During launch a spacecraft's folded dish rests on four slender stays that spring from the front deck, and where each one lands it needs a base, four a year. The stay is a weldable aluminium tube, 30 mm across with a 2 mm wall, leaning 21° from the deck's normal and loaded along its length with up to 6 kN either way when the dish shakes sideways. The deck is a 27 mm sandwich whose M5 screws come from behind and stand 6 mm out of its face, and air must be able to leave the tube as the rocket climbs.

With the screws coming from behind, the base needs threads, a face to weld to and a way out for the tube's air, and nothing more. It's a flat plate of 6061-T6, 110 × 50 mm, laser cut, then drilled, tapped and grooved.

The tube pulls with 6 kN × cos 21° = 5.6 kN along the normal, half to each side. At 8 mm thick the plate sees 2,800 × 27 / (50 × 8² / 6) = 142 MPa if it tilts at the screws, 144 with the vent's groove, and about half that if they clamp it flat. Welded 6061 yields near 110, so this needs a pull test.

Screws sit 42 mm to either side of the tube and 14 mm above and below its centre. That puts them 44 mm from the axis, about 29 mm clear of the tube's wall, so welding heat and bead stay away from the threads.

The tube's mitred end stands over a 7 mm hole. The deck's skin closes that hole from below and the tube's far end is welded shut, so through the hole alone the air couldn't get out. A groove in the plate's deck face, 2 mm wide and 1 mm deep, leads it from the hole to one short edge, midway between the screws. Corners are rounded to 6 mm.

The model, in OpenSCAD:

```openscad
// Stay foot.

$fn = 96;
eps = 0.01;

foot_t = 8;
stay_foot = [110, 50];
stay_holes = corners(42, 14);
stay_groove = [2, 1];  // width and depth of the tube's vent along the deck face

function corners(x, y) = [[x, y], [-x, y], [-x, -y], [x, -y]];

// Through holes of diameter d at the given points of a plate of thickness foot_t.
module holes(points, d) {
    for (p = points)
        translate([p[0], p[1], -eps])
            cylinder(d = d, h = foot_t + 2 * eps);
}

module stay_plate(size, fixing, bore, corner_r = 6) {
    difference() {
        linear_extrude(foot_t)
            offset(r = corner_r)
                square([size[0] - 2 * corner_r, size[1] - 2 * corner_r], center = true);
        holes(fixing, 5);
        holes([[0, 0]], bore);
    }
}

module make_stay_foot() {
    difference() {
        stay_plate(stay_foot, stay_holes, 7);  // the hole leads the tube's air to the deck face, and the groove from there to the edge
        translate([0, -stay_groove[0] / 2, -eps])
            cube([stay_foot[0], stay_groove[0], stay_groove[1] + eps]);
    }
}

make_stay_foot();
```
